This piece closes the top of a robot stand's post and gives the robot's bolts something to hold.

- Post: square mild-steel tube, 180 outside, 8 mm wall, 16 mm outer corner radius. The finished stand is too tall for the mill.
- Above: 3 mm of resin, then a loose 22 mm top plate, then the robot's foot.
- Two M20 bolts come down at (29, −21) and (−21, 29) from the post's centre. They reach 25 mm below the resin.
- One M12 screw for the top plate comes down at (−55, −55).
- Load: up to 17 kN of pull on each M20 when the robot hits a stop.
- The bolt patterns of all four posts must agree after welding.
- 1,600 a year.

Welding pulls the posts about, so threads cut beforehand would no longer match the robot's foot. The caps are therefore laser-cut blank, welded on, and only then drilled and tapped, all four through one template with a magnetic drill. The resin takes up what is left of the warp in height.

At 170 mm square the cap leaves a 5 mm ledge of the tube's end all round for a fillet weld, and still rests on 3 mm of its wall. Its corners follow the tube's at 11 mm.

A thickness of 25 mm gives the M20 bolts 1.25 diameters of thread. Treated as a strip across the tube's 164 mm opening, with 34 kN in the middle and one hole in the section, it sees about 90 MPa. S235 suffices and welds well.

The model, in FreeCAD:

```python
"""Post cap."""

import FreeCAD as App
import Part
from FreeCAD import Vector

Z = Vector(0, 0, 1)

POST = 180
POST_CORNER = 16
POST_SPACING = 490
RISER_PLATE = 25
POST_CAP = 170
CAP_SCREW = 190
FOOT_BOLTS = [(i * a, j * b) for a, b in ((274, 224), (224, 274)) for i in (-1, 1) for j in (-1, 1)]
CAP_TOP = Vector(-POST_SPACING / 2, -POST_SPACING / 2, RISER_PLATE)
POST_CAP_HOLES = dict(
    feet=([CAP_TOP + Vector(*spot, 0) for spot in FOOT_BOLTS if min(spot) > 0], 20),
    top=([CAP_TOP + Vector(CAP_SCREW, CAP_SCREW, 0)], 12))


def drill(part, table, depth):
    """Cuts through holes into the piece. Threads stand at their major diameter."""
    cutters = [Part.makeCylinder(d / 2, depth + 0.4, place + Z * 0.2, -Z)
               for places, d in table.values() for place in places]
    return part.cut(cutters)


def post_cap_outline():
    """It leaves a ledge of the post's end for the fillet weld."""
    r = POST_CORNER - (POST - POST_CAP) / 2
    h = POST_CAP / 2
    corner = Part.makeCircle(r, Vector(h - r, h - r, 0), Z, 0, 90)
    side = Part.makeLine(Vector(h - r, h, 0), Vector(r - h, h, 0))
    edges = [edge.rotated(Vector(0, 0, 0), Z, 90 * k) for k in range(4) for edge in (corner, side)]
    return Part.Face(Part.Wire(edges))


result = drill(post_cap_outline().extrude(Z * RISER_PLATE), POST_CAP_HOLES, RISER_PLATE)
Part.show(result)
```
